This is the turntable that carries a rack on top of a warehouse robot. Heights are from its seat on the drum below.

The drum's top is a flat ring from 252 to 404 mm across, with a 252 mm bore to centre in. It passes twelve M10 screws on a 270 mm circle, the first at 0°, has dowels of 8 mm at 15° and 195°, and a 5 mm grease way at 75° that must be reached from above. On the disc's top, at +32, lies a bonded rubber ring from 612 to 824 mm across. A cover plate, 408 across and 4.76 thick, lies flush inside it on three M5 screws (344 circle, the first at 105°). A camera looks up through a clear 170 mm opening.

Lowered, the disc sinks into a hollow 832 mm across. The floor of this lies at −5 out to radius 344 and rises to +17 at radius 415.

Load: 12.75 kN on the rubber, with 3.2 kN m of tipping. Yearly need: 1,000.

The load enters near the edge and leaves at the drum, so the disc is a ring of cantilevers. A flat plate stiff enough for that would be heavy. I cast a 12 mm plate with 24 ribs in A356, parted at the top face.

The ribs run level with the seat out to radius 215, so they also rest on the drum's rim. From there they taper to nothing near radius 404, because the hollow's floor rises beneath them. The outside is 824 mm, which leaves 4 mm to the hollow's wall.

A pilot 5 mm deep centres the disc in the drum. The M10 heads sit on spot faces at +16 and end at +26, below the cover plate's pocket. The grease way comes up at the same level, with a threaded mouth for a nipple, so lifting the plate gives access to both. Seats, pocket and holes are machined; the ribs stay as cast outside the seat.

CAD program (FreeCAD, mm):

```python
"""Disc. Here z counts from the floor under the robot: the seat on the drum is at z = 268, and the top at z = 300."""

import math
import FreeCAD as App
import Part
from FreeCAD import Vector

DISC_D, DISC_TOP, DISC_T = 824, 300, 12
RING_D, RING_T, OPENING_D, RING_SCREW_PCD, RING_SCREW_FIRST = 408, 4.76, 170, 344, 105
HUB_Z, HUB_D, HUB_FACE_D, DISC_RIBS, DISC_RIB_W = 268, 304, 430, 24, 10
SCREW_PILOT = (252, 5)
SCREW_PCD = 270
PILOT_R = SCREW_PILOT[0] / 2 - 0.1  # of the disc's pilot in the drum's bore; the dowels fix it
GREASE_ANGLE = 75
GREASE_WAY = (5, 3)
SEAT_CHAMFER = 0.8
CAST_FILLET = 4


def polar(r, angle):
    return r * math.cos(math.radians(angle)), r * math.sin(math.radians(angle))


def bolt_circle(count, d, first=0):
    return [polar(d / 2, first + 360 * k / count) for k in range(count)]


def section(points):
    """A face through points."""
    return Part.Face(Part.makePolygon([*points, points[0]]))


def holes(body, points, d, z0, z1):
    return body.cut([Part.makeCylinder(d / 2, z1 - z0, Vector(x, y, z0)) for x, y in points])


def tapped(body, points, size, mouth, end):
    """Blind threads from mouth down to end; the core hole goes three pitches further."""
    floor = end - 3 * PITCH[size]
    body = holes(body, points, size, end, mouth)
    return holes(body, points, TAP_DRILL[size], floor, end)


ORIGIN = [(0, 0)]
PITCH = {3: 0.5, 4: 0.7, 5: 0.8, 6: 1.0, 8: 1.25, 10: 1.5, 12: 1.75}
TAP_DRILL = {3: 2.5, 4: 3.3, 5: 4.2, 6: 5.0, 8: 6.8, 10: 8.5, 12: 10.2}
CLEAR = {3: 3.4, 4: 4.5, 5: 5.5, 6: 6.6, 8: 9, 10: 11, 12: 13.5}
SPOTFACE = {12: (20, 2), 10: (18, 2), 8: (15, 4)}
DOWEL_DEEP = 12
HUB_SCREWS, HUB_DOWELS = bolt_circle(12, SCREW_PCD), bolt_circle(2, SCREW_PCD, 15)
GREASE_AT, GREASE_THREAD = polar(SCREW_PCD / 2, GREASE_ANGLE), 8
DISC_R, RING_SEAT = DISC_D / 2, DISC_TOP - RING_T
RING_SCREWS = bolt_circle(3, RING_SCREW_PCD, RING_SCREW_FIRST)
HUB_SEAT = 284
RING_POCKET = RING_D + 3
RING_THREAD = 9


def disc_casting():
    """A ribbed plate, parted at its top face, with the chamfer on its pilot."""
    under, face = DISC_TOP - DISC_T, HUB_FACE_D / 2
    bore, hub, foot = OPENING_D / 2, HUB_D / 2, HUB_Z - SCREW_PILOT[1]
    profile = [(bore, DISC_TOP), (DISC_R, DISC_TOP), (DISC_R, under), (face + 20, under), (face, under - 5), (hub + 1, under - 5), (hub, HUB_Z),
               (PILOT_R, HUB_Z), (PILOT_R, foot + SEAT_CHAMFER), (PILOT_R - SEAT_CHAMFER, foot), (bore, foot)]
    plate = section([Vector(x, 0, z) for x, z in profile]).revolve(Vector(0, 0, 0), Vector(0, 0, 1), 360)
    corner = [e for e in plate.Edges if isinstance(e.Curve, Part.Circle) and abs(e.Curve.Radius - (hub + 1)) < 1e-4]
    plate = plate.makeFillet(CAST_FILLET, corner)

    side = section([Vector(x, 10, z) for x, z in
                    [(hub - 6, under + 2), (hub - 6, HUB_Z), (face, HUB_Z), (DISC_R - 8, under - 1), (DISC_R - 7, under + 2)]])
    wedge = section([Vector(0, y, z) for y, z in
                     [(-DISC_RIB_W / 2 - 0.8, under + 4), (DISC_RIB_W / 2 + 0.8, under + 4), (DISC_RIB_W / 2, HUB_Z - 6), (-DISC_RIB_W / 2, HUB_Z - 6)]])
    one = side.extrude(Vector(0, -20, 0)).common(wedge.extrude(Vector(DISC_R, 0, 0)))
    ribs = [one.rotated(Vector(0, 0, 0), Vector(0, 0, 1), 360 * k / DISC_RIBS) for k in range(DISC_RIBS)]
    return plate.multiFuse(ribs).removeSplitter()


disc = disc_casting()
disc = holes(disc, ORIGIN, RING_POCKET, RING_SEAT, DISC_TOP)
disc = holes(disc, [GREASE_AT], GREASE_WAY[0], HUB_Z, HUB_SEAT)
disc = holes(disc, [GREASE_AT], 6, HUB_SEAT - GREASE_THREAD, HUB_SEAT)
disc = holes(disc, HUB_SCREWS, CLEAR[10], HUB_Z, DISC_TOP)
disc = holes(disc, [*HUB_SCREWS, GREASE_AT], SPOTFACE[10][0], HUB_SEAT, DISC_TOP)
disc = holes(disc, HUB_DOWELS, 8, HUB_Z, HUB_Z + DOWEL_DEEP)
disc = tapped(disc, RING_SCREWS, 5, RING_SEAT, RING_SEAT - RING_THREAD)

result = disc
Part.show(result)
```
